Shown from the front lower left corner of a cabinet drive (x right, y back, z up, in mm), this part closes the right side, top and foot: 20,000 a year, IP20, 45 °C air outside.

It meets the left cover at x = 12 and the front at y = 20, where the case is 42 wide. Further back it may be 50 wide. Height is 160; the back plate starts at y = 137. The front has two hooks on this side, 8 wide, at z = 48 and 112, which catch 0.8 deep just behind y = 21.5. The chassis has barbs, 8 wide, at y = 30 and 90 along top and foot, from x = 16 to 18; their tips are 1.4 from the case's outside.

A 40 mm fan, centred on y = 115, z = 34, ends at x = 47.8 and draws air through this wall. The air leaves upward between fins at y = 88 to 132. A braking resistor, hot in use, lies on their tips from x = 34 to 42 and reaches up to z = 150. A fitter must reach a mounting screw in the back plate at x = 45, z = 5.

The cover has to snap on, let air through and keep fingers out. I mould it in PC-ABS V0 with 2 mm walls and 0.6 degrees of draft inside.

Just behind the front it widens at 45 degrees from 42 to 50 mm, which puts its inner face at x = 48, 0.2 mm clear of the fan. Slots in two rings, up to 3.4 mm wide, form the fan's grille. The top is cut away over the rear three fins, from y = 110, so the warm air there rises straight out. Left open, this hole of 27 by 27 mm up to the back plate would miss IP20, which must stop a 12.5 mm ball, and a finger could touch the hot braking resistor. So three bars cross it from x = 21 to 48, each 3 mm wide and as thick as the wall, over the fins at y = 114.15, 122.45 and 130.75; no gap is wider than 5.3 mm. Six vents of 2.4 mm in the top and six in the foot, further forward, air the boards. Top and foot need a slide each.

From y = 99 the foot slopes up to z = 12 at the rear edge, which frees the mounting screw beneath it. A screwdriver in line with that screw would still strike the foot, so it has to be a socket head screw, turned with a ball-ended hex key that leans about 15 degrees and comes from below.

Windows in top and foot drop over the chassis' barbs, which catch 0.6 mm. Two pockets, 0.9 mm deep, take the front's hooks and leave 1.1 mm of wall. Shallow grooves line the side.

CAD program (CadQuery, mm):

```python
"""Wide cover."""

from math import hypot, sqrt
import cadquery as cq

DRAFT_PLASTIC = 0.6
NARROW, WIDE = 42, 50
DRIVE_H, DRIVE_D, FRONT_D, WALL = 160, 141, 20, 2
COVER_END, SPLIT = 136.2, 12  # the covers meet at x = SPLIT
FOOT_SLOPE = (99, 12)
BULGE = 22  # the wide cover swells at 45 degrees from here
OUTLET = (21, 110)  # the wide cover's top is cut back over the fins from this corner
OUTLET_BARS, BAR_W = (114.15, 122.45, 130.75), 3  # over the rear three fins; they keep fingers from the braking resistor
FLUTE_PITCH, COVER_FLUTE, FLUTE_SPAN = 7.8, (3.5, 0.6), (5, 155.5)
VENTS, VENT_W, VENT_PITCH, VENT_FIRST, VENT_SPAN = 6, 2.4, 5, 40, (20, 35)
FRAME_X = 16
BARBS = (30, 90)
BARB_W = 8
FAN = (40, 10)
FAN_AT = (115, 34)
FAN_HOLES = 16
HOOKS_Z = (48, 112)
HOOK_W = 8
CATCH_Y = 21.5
CATCH = 0.9
SNAP_PLAY = 0.18
POCKET_RAMP = (0.9, 2.5)


def fourfold(x, y):
    return [(x, y), (-y, x), (-x, -y), (y, -x)]


def level(z):
    return cq.Workplane("XY", origin=(0, 0, z))


def across(x):
    """Parallel to a drive's side: u to the back, v up."""
    return cq.Workplane("YZ", origin=(x, 0, 0))


def blocks(rectangles, radius=0):
    sketch = cq.Sketch()
    for u0, u1, v0, v1 in rectangles:
        sketch = sketch.push([((u0 + u1) / 2, (v0 + v1) / 2)]).rect(u1 - u0, v1 - v0).reset()
    return sketch.vertices().fillet(radius).reset() if radius else sketch


def fan_pegs():
    return [(FAN_AT[0] + y, FAN_AT[1] + z) for y, z in fourfold(FAN_HOLES, FAN_HOLES)]


def flutes(first, last, low=lambda y: FLUTE_SPAN[0], high=lambda y: FLUTE_SPAN[1]):
    places = [first + FLUTE_PITCH * k for k in range(int((last - first) / FLUTE_PITCH) + 1)]
    return [(y - COVER_FLUTE[0] / 2, y + COVER_FLUTE[0] / 2, low(y), high(y)) for y in places]


def right_cover_plan(inset=0, past=0):
    """A right cover from the side; with an inset, the room in it."""
    top, (y, z) = DRIVE_H - inset, FOOT_SLOPE
    rise = z / (COVER_END - y)
    return [
        (FRONT_D - past, inset),
        (y - inset * rise / 2, inset),
        (COVER_END + past, z + past * rise + inset * hypot(1, rise)),
        (COVER_END + past, top),
        (FRONT_D - past, top),
    ]


def right_cover_section(inset=0, past=0):
    """The same from above."""
    knee = BULGE + inset * (sqrt(2) - 1)
    return [
        (SPLIT - past, FRONT_D - past),
        (NARROW - inset, FRONT_D - past),
        (NARROW - inset, knee),
        (WIDE - inset, knee + WIDE - NARROW),
        (WIDE - inset, COVER_END + past),
        (SPLIT - past, COVER_END + past),
    ]


def grille():
    """Two rings of slots round a hub, and a hole toward each of the fan's corners."""
    return (
        cq.Sketch()
        .push([FAN_AT])
        .circle(19.5)
        .circle(16.2, mode="s")
        .circle(14.4)
        .circle(11, mode="s")
        .rect(2 * FAN[0], 2, angle=45, mode="s")
        .rect(2 * FAN[0], 2, angle=135, mode="s")
        .reset()
        .push(fan_pegs())
        .slot(3.4 - 2.6, 2.6, angle=90)
        .reset()
    )


def right_cover_room(past=2):
    section = level(0).polyline(right_cover_section(WALL, past - 1)).close().extrude(DRIVE_H)
    return (
        across(SPLIT)
        .polyline(right_cover_plan(WALL, past))
        .close()
        .extrude(WIDE - SPLIT, taper=DRAFT_PLASTIC)
        .intersect(section)
    )


def right_cover():
    vents = [(*VENT_SPAN, y - VENT_W / 2, y + VENT_W / 2) for y in (VENT_FIRST + VENT_PITCH * k for k in range(VENTS))]
    windows = [(FRAME_X - SNAP_PLAY, FRAME_X + 4, y - BARB_W / 2 - 0.3, y + BARB_W / 2 + 0.3) for y in BARBS]

    section = level(0).polyline(right_cover_section()).close().extrude(DRIVE_H)
    part = across(SPLIT).polyline(right_cover_plan()).close().extrude(WIDE - SPLIT).intersect(section)
    part = part.cut(right_cover_room())

    for z, way in ((0, 1), (DRIVE_H, -1)):
        part = part.cut(level(z).placeSketch(blocks(vents, 0.8)).extrude(3 * way))
        part = part.cut(level(z).placeSketch(blocks(windows)).extrude(3 * way))

    # the hooks' pockets; their floors rise with the hooks' ramps, clear of the first flute
    inner, floor = NARROW - WALL, NARROW - WALL + CATCH
    pocket = [(inner, CATCH_Y), (floor, CATCH_Y), (floor, CATCH_Y + POCKET_RAMP[0]), (inner, CATCH_Y + POCKET_RAMP[1])]
    for z in HOOKS_Z:
        part = part.cut(level(z).polyline(pocket).close().extrude(HOOK_W / 2 + 0.5, both=True))

    # the outlet's slots, before, between and behind its bars
    starts = [OUTLET[1], *(y + BAR_W / 2 for y in OUTLET_BARS)]
    ends = [*(y - BAR_W / 2 for y in OUTLET_BARS), DRIVE_D]
    slots = [(OUTLET[0], WIDE - WALL, *slot) for slot in zip(starts, ends)]
    part = part.cut(level(DRIVE_H).placeSketch(blocks(slots, 0.8)).extrude(-3))

    part = part.cut(across(WIDE).placeSketch(grille()).extrude(-WALL))

    grooves = flutes(33.5, 129, low=lambda y: FAN_AT[1] + 23 if y > FAN_AT[0] - 23 else FLUTE_SPAN[0])
    return part.cut(across(WIDE).placeSketch(blocks(grooves, 1)).extrude(-COVER_FLUTE[1], taper=20))


result = right_cover()
```
